This plate ties a small classroom robot car together; 5,000 a year. Datum: middle of the drive axle, x across, y tailward, mm.

- M3 posts: line sensors (±48.6, -68.4), (0, -67.4); ranger (±7, -76); controller (-25.8, -46.4), (26.2, -13.3), (25, -61.6); driver (-20, 114.2), (17, 114.2); castor (±14.5, 103.8 and 126.8).
- Cell holder, M3: (-18, 68.5), (20, 81.5).
- Motor hangers: necks 3 x 11 at x ±27.5 and ±49, y 20.8. Nut corners rise 0.7 into the plate just inside the inner ones.
- Switch: opening 8.9 x 13.5 at (0, 28.5).
- Discs, 25 across, at x ±21.5, centred 11.25 below the underside.
- Wheels, 67 across, from x ±53.5 outward.

Pupils shift the line sensors, pass leads through and bolt on extras. Loads: 10 N midway between motors (to y 26) and castor posts; a hand's push tilts the ranger posts with 704 N mm.

Over 200 mm long with only through openings, it is laser cut from 3 mm acrylic without tooling. The 10 N gives 195 N mm, or 1.8 MPa across the 72 mm beside the holder's slots. The ranger's push is worse: 352 N mm twists each side of the 9.3 mm strip ahead of the middle slot, about 16 MPa.

The same 352 N mm can also bend the plate where that strip joins the rest, between the middle slot and each outer one. The middle slot is therefore 50 mm long, which leaves 11.7 mm there and 20 MPa. A 66 mm slot would leave only 3.7 mm and give 63 MPa, when acrylic breaks at about 70.

The waist is 99 mm wide, 4 mm clear of each wheel. Ahead of the wheels the nose widens to 150 mm for the outer sensors, and three 3.2 mm slots let them move.

Hanger openings are 3.4 x 11.4 mm, for 0.4 mm of play. The outer pair break through the edge, so those hangers enter from the side. Square notches beside the inner pair free the nut corners.

The discs rise 1.25 mm above the underside, so a cross-shaped opening lies over each. Windows and 5 mm holes pass the leads, and spare 3.2 mm holes take extras.

CAD program (FreeCAD, mm):

```python
"""Deck. z = 0 is its underside, 11.25 above the drive axle; x and y start at the axle's middle."""

import math

import FreeCAD as App
import Part
from FreeCAD import Vector

SIDES = (-1, 1)
M3_HOLE = 3.2
SHEET = 3
SLOT_PLAY = 0.4
BOX_W = 18.5
BOLT_Y = 20.8
MOTOR_X = 38.25
NOSE_Y, TAIL_Y, CORNER_Y, WAIST_X = -80, 132, 123, 49.5
WING_X, WING_Y = 75.5, -45.5
PLATE_W = 11
INNER_X, OUTER_X = MOTOR_X - (BOX_W + SHEET) / 2, MOTOR_X + (BOX_W + SHEET) / 2
NUT_ROOM = 4.5  # clears the corners of the upper motor nut
FRONT_WINDOW, REAR_WINDOW, WINDOW_PITCH = (33.7, -44.5), (40.5, 86), 8
CABLE_HOLES = [(33.8, -17.2), (14.4, 32), (37.6, 63)]
NOSE_JOIN, WING_SLOT, WING_SLOT_ANGLE, ROUND_WINDOW_Y, CROSS_X = (50, -72), (51.6, -58.7), 30, -49, 22
SPARE_HOLES = [(54.4, -64.8), (60.2, -61.2), (54.4, -50.6), (42.6, -35.8), (40.7, -29.6), (24.7, -22.4),
               (CROSS_X - 11, 0), (CROSS_X + 11, 0), (27.5, 125), (6.7, 127.4),
               *[(45.7, y) for y in (41, 46.5, 57, 71.5, 119.5)]]
SWITCH_Y = 28.5
SWITCH_CUT = (8.9, 13.5)  # panel cut-out of a 15 x 10.5 rocker
CASTOR_Y = 115.3
CASTOR_PITCH = (29, 23)
HOLDER_Y = 75
HOLDER_X = 1  # its end leaves the motor leads their way through the hole at x -37.6
HOLDER_SCREW = (19, 6.5)
BRACKET_Y = -76
BRACKET_PITCH = 14


def row(count, pitch):
    return [((k - (count - 1) / 2) * pitch, 0) for k in range(count)]


def both(*points):
    return [(side * x, y) for x, y in points for side in SIDES]


def spots(place, pins):
    """Where the mounting holes of a part fall on the deck."""
    points = [place.multVec(Vector(x, y, 0)) for x, y in pins]
    return [(p.x, p.y) for p in points]


def uprights(shape, y):
    return [e for e in shape.Edges
            if e.BoundBox.ZLength > SHEET / 2 and abs(e.CenterOfMass.y - y) < 0.1]


def hole(x, y, radius):
    return Part.makeCylinder(radius, SHEET, Vector(x, y, 0))


def window(x, y, width, depth):
    return Part.makeBox(width, depth, SHEET, Vector(x - width / 2, y - depth / 2, 0))


def slot(x, y, length, width, angle=0):
    r = width / 2
    end = length / 2 - r
    wire = Part.Wire([
        Part.LineSegment(Vector(-end, -r, 0), Vector(end, -r, 0)).toShape(),
        Part.Arc(Vector(end, -r, 0), Vector(end + r, 0, 0), Vector(end, r, 0)).toShape(),
        Part.LineSegment(Vector(end, r, 0), Vector(-end, r, 0)).toShape(),
        Part.Arc(Vector(-end, r, 0), Vector(-end - r, 0, 0), Vector(-end, -r, 0)).toShape(),
    ])
    solid = Part.Face(wire).extrude(Vector(0, 0, SHEET))
    solid.Placement = App.Placement(Vector(x, y, 0), App.Rotation(Vector(0, 0, 1), angle))
    return solid


DRIVER_HOLES = both((18.5, 18.5), (18.5, -18.5))
CONTROLLER_HOLES = [(66, 35.6), (14, 2.5), (15.2, 50.8), (66, 7.6)]  # only the first three get posts
CASTOR = App.Placement(Vector(0, CASTOR_Y, 0), App.Rotation())
CASTOR_HOLES = both(*[(CASTOR_PITCH[0] / 2, side * CASTOR_PITCH[1] / 2) for side in SIDES])
CASTOR_POSTS = spots(CASTOR, CASTOR_HOLES)
HOLDER = App.Placement(Vector(HOLDER_X, HOLDER_Y, 0), App.Rotation())
HOLDER_HOLES = [(side * HOLDER_SCREW[0], side * HOLDER_SCREW[1]) for side in SIDES]
HOLDER_POSTS = spots(HOLDER, HOLDER_HOLES)
LINE_POSTS = [(-48.6, -68.4), (0, -67.4), (48.6, -68.4)]
BRACKET = App.Placement(Vector(0, BRACKET_Y, 0), App.Rotation())
DRIVER = App.Placement(Vector(-1.5, 95.7, 0), App.Rotation())
CONTROLLER = App.Placement(Vector(40.2, -10.8, 0), App.Rotation(Vector(0, 0, 1), 180))
BRACKET_POSTS = spots(BRACKET, row(2, BRACKET_PITCH))
DRIVER_POSTS = spots(DRIVER, DRIVER_HOLES[:2])
*CONTROLLER_POSTS, REST_POST = spots(CONTROLLER, CONTROLLER_HOLES[:3])

# The wing arcs leave the nose arc tangentially
join_x, join_y = NOSE_JOIN
rise = join_y - NOSE_Y
nose_r = (join_x**2 + rise**2) / (2 * rise)
dx, dy = WING_X - join_x, WING_Y - join_y
wing_r = nose_r * (dx**2 + dy**2) / (2 * (dy * (nose_r - rise) - dx * join_x))
chord = math.hypot(dx, dy)
sagitta = wing_r - math.sqrt(wing_r**2 - chord**2 / 4)
mid_x = (join_x + WING_X) / 2 + sagitta * dy / chord
mid_y = (join_y + WING_Y) / 2 - sagitta * dx / chord

nose_left, nose_right = Vector(-join_x, join_y, 0), Vector(join_x, join_y, 0)
wing_left, wing_right = Vector(-WING_X, WING_Y, 0), Vector(WING_X, WING_Y, 0)
waist_left, waist_right = Vector(-WAIST_X, WING_Y, 0), Vector(WAIST_X, WING_Y, 0)
tail_left, tail_right = Vector(-WAIST_X, CORNER_Y, 0), Vector(WAIST_X, CORNER_Y, 0)

outline = Part.Wire([
    Part.Arc(nose_right, Vector(0, NOSE_Y, 0), nose_left).toShape(),
    Part.Arc(nose_left, Vector(-mid_x, mid_y, 0), wing_left).toShape(),
    Part.LineSegment(wing_left, waist_left).toShape(),
    Part.LineSegment(waist_left, tail_left).toShape(),
    Part.Arc(tail_left, Vector(0, TAIL_Y, 0), tail_right).toShape(),
    Part.LineSegment(tail_right, waist_right).toShape(),
    Part.LineSegment(waist_right, wing_right).toShape(),
    Part.Arc(wing_right, Vector(mid_x, mid_y, 0), nose_right).toShape(),
])
deck = Part.Face(outline).extrude(Vector(0, 0, SHEET))
deck = deck.makeFillet(4, uprights(deck, CORNER_Y))
deck = deck.makeFillet(1, uprights(deck, WING_Y))

# Sensor slots and the round window in the nose
cuts = [slot(*LINE_POSTS[1], 50, M3_HOLE)]  # a longer one would weaken the nose
for side, at in zip(SIDES, both(WING_SLOT)):
    cuts.append(slot(*at, 34, M3_HOLE, side * WING_SLOT_ANGLE))
cuts.append(hole(0, ROUND_WINDOW_Y, 9))

# Cable windows
front_windows = both(*[(FRONT_WINDOW[0] + k * WINDOW_PITCH, FRONT_WINDOW[1]) for k in (-1, 0, 1)])
rear_windows = both(*[(REAR_WINDOW[0], REAR_WINDOW[1] + k * WINDOW_PITCH) for k in (-1, 0, 1)])
cuts += [window(x, y, 4, 8) for x, y in front_windows]
cuts += [window(x, y, 8, 4) for x, y in rear_windows]
cuts += [hole(x, y, 2.5) for x, y in both(*CABLE_HOLES)]

# Crosses over the encoder discs
for x, y in both((CROSS_X, 0)):
    cuts += [window(x, y, 6, 19), window(x, y, 14, 6)]

# Motor plates, switch and cell holder
cuts += [window(x, y, SHEET + SLOT_PLAY, PLATE_W + SLOT_PLAY)
         for x, y in both((INNER_X, BOLT_Y), (OUTER_X, BOLT_Y))]
cuts += [window(x, y, NUT_ROOM, NUT_ROOM)
         for x, y in both((INNER_X - (SHEET + NUT_ROOM) / 2, BOLT_Y))]
cuts.append(window(0, SWITCH_Y, *SWITCH_CUT))
cuts += [slot(x, y, 13.5, 4) for x, y in both((HOLDER_SCREW[0], HOLDER_Y - HOLDER_SCREW[1]))]

# Screw holes
screws = [*BRACKET_POSTS, *DRIVER_POSTS, *CASTOR_POSTS, HOLDER_POSTS[1], CONTROLLER_POSTS[1],
          *both(LINE_POSTS[0], REST_POST),
          *both(*SPARE_HOLES), (0, -15), (0, 0), (0, 15)]
cuts += [hole(x, y, M3_HOLE / 2) for x, y in screws]

result = deck.cut(cuts).removeSplitter()
Part.show(result)
```
